Job: lead four cables into the rear end of a steel tube without chafing. The tube turns 180° each way round the cables, at up to 300° a second, inside a robot's elbow.

- Tube: 24 mm bore with a square end face, which is the datum. The bore is free for at least 20 mm.
- Cables: two of 8 mm and two of 6 mm, in a bundle 19 mm across. They come in from the side and bend into the tube just behind its end.
- A fixed motor stands beside the tube's end. Its flat side is 21.8 mm from the tube's axis, and the part turns past it.
- The part must stay in place without tools and without anything standing into the cables' way.
- Dry and enclosed, close to warm motors.
- 150 a year.

The cables slide on this part each time the forearm rolls, so it is acetal, which is smooth and needs no grease. It is small and round, and turning it from rod avoids a mould.

A spigot 16 mm long and 24.2 mm in diameter presses into the tube with 0.2 mm of interference. That needs no screws or clips. At 60 °C beside the motors, acetal outgrows the steel by a further 0.09 mm, and in long service it gives up about half its grip. Half of 0.29 mm, less the 0.09 mm that it shrinks again on cooling, leaves about 0.05 mm of interference. A spigot of 24.08 mm would keep half of 0.17 mm, which is less than that shrinkage, and the bush could come loose when cold. The bore through it is 21 mm, so the bundle has 1 mm all round, or 0.9 mm once the spigot is pressed in, and the wall is 1.6 mm thick.

The cables bend at the mouth, and a sharp edge there would cut them. The bore therefore flares in two slopes from 21 to 30 mm, within a flange 6 mm thick. The flange is 34 mm across. It stops against the tube's end face, covers the steel edge, and passes the motor with 4.8 mm to spare.

The part in OpenSCAD (millimetres):

```openscad
// Liner bush.

$fn = 96;

LEAD_IN = 0.5;
LINER_BORE = 24;
BUSH_BORE = 21;
BUSH_L = 16;
BUSH_PRESS = 0.2;  // interference of the spigot; warm acetal gives up half its grip, and shrinks on cooling
BUSH_MOUTH = [34, 6];

// The point at a distance d from corner p toward corner q.
function toward(p, q, d) =
    let (a = [p[0], p[1]], b = [q[0], q[1]])
    a + (b - a) * d / norm(b - a);

// The profile of a turned piece from corners [r, z]; a corner marked with a third value is chamfered.
function stepped(steps, chamfer = LEAD_IN) =
    let (n = len(steps))
    [for (i = [0 : n - 1])
        let (before = steps[(i + n - 1) % n], p = steps[i], after = steps[(i + 1) % n])
        each len(p) > 2 ? [toward(p, before, chamfer), toward(p, after, chamfer)] : [p]];

C = "chamfer";
LINER_BUSH = stepped([
    [BUSH_BORE / 2, -BUSH_L, C],
    [(LINER_BORE + BUSH_PRESS) / 2, -BUSH_L, C],
    [(LINER_BORE + BUSH_PRESS) / 2, 0],
    [BUSH_MOUTH[0] / 2, 0],
    [BUSH_MOUTH[0] / 2, BUSH_MOUTH[1], C],
    [BUSH_MOUTH[0] / 2 - 2, BUSH_MOUTH[1], C],
    [BUSH_BORE / 2 + 1, BUSH_MOUTH[1] / 2],
    [BUSH_BORE / 2, 0]
]);

module bush() {
    rotate_extrude() polygon(LINER_BUSH);
}

bush();
```
